A bracket is needed to hold a circuit board upright in a small desk cube and to take the rear of its floor. Datum: board centre, on its back face; x right, y up, z forward, mm.

- Board: 44 x 50 x 1.6, without its corner above y = 10 and right of x = 6. It slides in from the left; tapping screws 2.2 x 6.5 at (-18.5, -20.5) and (-18.5, 1.5). Keep wires off its right half, where parts stand 2 high.
- Switch behind the board, down to y = 6.2.
- Rear wall: z = -7.6, 2 thick; M2 screws at (-12, -24) and (14, 6); slots 5.3 x 3.5 centred at (-12.9, 0) and (20.1, -24).
- Floor: top at y = -29; M2 screws at x = -12 and 14, z = 11; up to 7 N each; often undone.
- Guide eight 1.4 mm wires; the battery block needs the room beyond z = 21.
- 20 a year, no moulds.

Groove, cover, hooks and wire guide point in different directions, and there is no mould. One nylon powder print makes them together, back plate down; the powder leaves through the hood's open side.

The board's lower edge runs in a 2.1 mm groove, and two 5.5 mm bosses take its screws. A hood with 1.2 mm walls covers the right half and leaves 2.6 mm above the board. Left of the hood, the 1.6 mm back plate ends at y = 5, below the switch.

Two 3 mm pegs with 1.8 mm noses hook into the wall's slots and hold the cradle while its screws are started. The floor's screws, often undone, would wear nylon threads; they and the wall's screws get 3 x 4 mm brass inserts.

The floor's lugs pull on the rail, where the groove leaves 3.5 mm: 7 N at 11 mm over 7 mm of width gives 5.4 MPa.

A split ring of 6.6 mm bore holds the wires. They snap in through a 1.2 mm gap, and the ring ends at z = 15.5.

The part in CadQuery (millimetres):

```python
"""Cradle. Holds the board, which slides in from the left, along the rail and under the hood. Both leave the case by its open bottom."""

import cadquery as cq

WIDTH = 70
SHEET = 2                           # set to the sheet as measured
INSIDE = WIDTH - 2 * SHEET
TAB_LEAD_IN = 0.3
BOARD_W = 44
BOARD_H = 50
BOARD_T = 1.6
SHOULDER = (6, 10)                  # the upper right corner is cut away from here, to pass under the hood
BOARD_BACK = 7.6                    # from the board's back to the rear wall
BOARD_AT = (-7, INSIDE / 2 - BOARD_BACK, 31)
SCREW_AT = [(-18.5, -20.5), (-18.5, 1.5)]
CRADLE_LEFT, CRADLE_RIGHT, CRADLE_BOTTOM, CRADLE_TOP = -BOARD_W / 2, 27, SHEET - BOARD_AT[2], 13
CRADLE_BACK = -BOARD_BACK
CRADLE_WALL = 1.2
PLATE_T, PLATE_TOP = 1.6, 5         # the back plate stops under the switch
HOOD_LEFT, HOOD_FRONT, HOOD_R = 1, 5.4, 8
HOOD_RIB, HOOD_RIB_Y = (1.5, 12, 6), -5     # on the hood's right side, at the back
RAIL_LIP, RAIL_FRONT = 1, 3.6
GROOVE_PLAY, LEAD_IN = 0.5, 0.5
BOSS, PILOT = 5.5, 1.8
PEG = 3
PEG_L = SHEET + 0.2
PEG_AT = [(-12, 0), (21, -24)]
HOOK, HOOK_T = 1.8, 1.2             # the pegs' noses slide so far behind the rear wall, and hold the cradle either way up while its screws are started
CLIP_AT, CLIP_L = (14, -16, 11), 4  # a split ring that holds the eight wires clear of the battery block
CLIP_BORE, CLIP_GAP, CLIP_STEM = 6.6, 1.2, 3
WALL_SCREW_AT, WALL_BOSS = [(-12, -24), (14, 6)], 6     # the cradle is screwed to the rear wall here; length of its bosses
LUG_X, LUG_REACH, LUG_W, LUG_H = (-12, 14), 11, 7, 5.5  # the floor is screwed to these
INSERT, INSERT_L, INSERT_LEAD_IN = 3, 4, 0.3    # knurled, heat-set M2

width, height = CRADLE_RIGHT - CRADLE_LEFT, CRADLE_TOP - CRADLE_BOTTOM
rail_top, board_stop = RAIL_LIP - BOARD_H / 2, BOARD_W / 2 + GROOVE_PLAY

# Block with the hood's round shoulder
cradle = (
    cq.Workplane("XY", origin=(CRADLE_LEFT, CRADLE_BOTTOM, CRADLE_BACK))
    .box(width, height, HOOD_FRONT - CRADLE_BACK, centered=False)
    .edges(">X and >Y").fillet(HOOD_R)
    .faces(">Z").edges(">X").fillet(1)
)

# Room under the hood
room = (
    cq.Workplane("XY", origin=(CRADLE_LEFT, rail_top, CRADLE_BACK + PLATE_T))
    .box(
        width - CRADLE_WALL,
        CRADLE_TOP - CRADLE_WALL - rail_top,
        HOOD_FRONT - CRADLE_WALL - CRADLE_BACK - PLATE_T,
        centered=False,
    )
    .edges(">X and >Y").fillet(HOOD_R - CRADLE_WALL)
)
cradle = cradle.cut(room)

# Left of the hood only the back plate and the rail stay
left = (
    cq.Workplane("YZ", origin=(CRADLE_LEFT, 0, 0))
    .polyline([
        (CRADLE_BOTTOM - 1, RAIL_FRONT),
        (rail_top, RAIL_FRONT),
        (rail_top, CRADLE_BACK + PLATE_T),
        (PLATE_TOP, CRADLE_BACK + PLATE_T),
        (PLATE_TOP, CRADLE_BACK - 1),
        (CRADLE_TOP + 1, CRADLE_BACK - 1),
        (CRADLE_TOP + 1, HOOD_FRONT + 1),
        (CRADLE_BOTTOM - 1, HOOD_FRONT + 1),
    ])
    .close()
    .extrude(HOOD_LEFT - CRADLE_LEFT)
)
cradle = cradle.cut(left)

# Groove for the board, through rail and hood, with a lead-in at each mouth
groove = cq.Workplane("XY", origin=(CRADLE_LEFT, -BOARD_H / 2 - GROOVE_PLAY, 0))
cradle = (
    cradle
    .cut(groove.box(board_stop - CRADLE_LEFT, BOARD_H / 2, BOARD_T + GROOVE_PLAY, centered=False))
    .cut(groove.box(SHOULDER[0] + GROOVE_PLAY - CRADLE_LEFT, BOARD_H, BOARD_T + GROOVE_PLAY, centered=False))
    .edges("|Y")
    .filter(lambda e: -0.1 < e.Center().z < BOARD_T + GROOVE_PLAY + 0.1)
    .filter(lambda e: min(abs(e.Center().x - x) for x in (CRADLE_LEFT, HOOD_LEFT)) < 0.01)
    .chamfer(LEAD_IN)
)

# Rib on the hood's side
rib = (
    cq.Workplane("XY", origin=(CRADLE_RIGHT, HOOD_RIB_Y, CRADLE_BACK))
    .box(*HOOD_RIB, centered=(False, True, False))
)
cradle = cradle.union(rib)

# Wire clip on the hood's face; the wires snap in from the front, one by one
stem = CLIP_AT[2] - HOOD_FRONT
clip = (
    cq.Workplane(cq.Plane(origin=CLIP_AT, xDir=(0, 0, 1), normal=(1, 0, 0)))
    .workplane(offset=-CLIP_L / 2)
    .circle(CLIP_BORE / 2 + CRADLE_WALL).extrude(CLIP_L)
    .moveTo(-stem / 2, 0).rect(stem, CLIP_STEM).extrude(CLIP_L)
    .moveTo(0, 0).circle(CLIP_BORE / 2).cutBlind(CLIP_L)
    .moveTo(CLIP_BORE / 2, 0).rect(CLIP_BORE, CLIP_GAP).cutBlind(CLIP_L)
)
cradle = cradle.union(clip)

# Screw bosses
cradle = (
    cradle.copyWorkplane(cq.Workplane("XY"))
    .pushPoints(SCREW_AT).circle(BOSS / 2).extrude(CRADLE_BACK)
    .pushPoints(SCREW_AT).cskHole(PILOT, PILOT + 0.6, 90)
)

# Lugs for the floor
lug_ends = [(LUG_REACH, x) for x in LUG_X]
lugs = (
    cq.Workplane("ZX", origin=(0, CRADLE_BOTTOM, 0))
    .pushPoints([((RAIL_FRONT - 1 + LUG_REACH) / 2, x) for x in LUG_X])
    .rect(LUG_REACH - RAIL_FRONT + 1, LUG_W).extrude(LUG_H)
    .pushPoints(lug_ends).circle(LUG_W / 2).extrude(LUG_H)
    .pushPoints(lug_ends).circle(INSERT / 2).cutBlind(LUG_H)
)
cradle = (
    cradle.union(lugs)
    .faces("<Y").edges("%CIRCLE")
    .filter(lambda e: e.radius() < LUG_W / 2 - 1)
    .chamfer(INSERT_LEAD_IN)
)

# Bosses and hooked pegs for the rear wall
rear = cq.Workplane(cq.Plane(origin=(0, 0, CRADLE_BACK), xDir=(1, 0, 0), normal=(0, 0, -1)))
wall_screws = [(x, -y) for x, y in WALL_SCREW_AT]
cradle = (
    cradle.copyWorkplane(rear)
    .pushPoints(wall_screws).circle(LUG_W / 2).extrude(-WALL_BOSS)
    .pushPoints(wall_screws)
    .cskHole(INSERT, INSERT + 2 * INSERT_LEAD_IN, 90, depth=INSERT_L + 1)
)
pegs = (
    cq.Workplane("XY", origin=(0, 0, CRADLE_BACK))
    .pushPoints(PEG_AT).circle(PEG / 2).extrude(-PEG_L)
)
hooks = (
    cq.Workplane("XY", origin=(0, 0, CRADLE_BACK - PEG_L))
    .pushPoints([(x + HOOK / 2, y) for x, y in PEG_AT])
    .slot2D(HOOK + PEG, PEG).extrude(-HOOK_T)
)
cradle = cradle.union(pegs).union(hooks).faces("<Z").edges().chamfer(TAB_LEAD_IN)

result = cradle
```
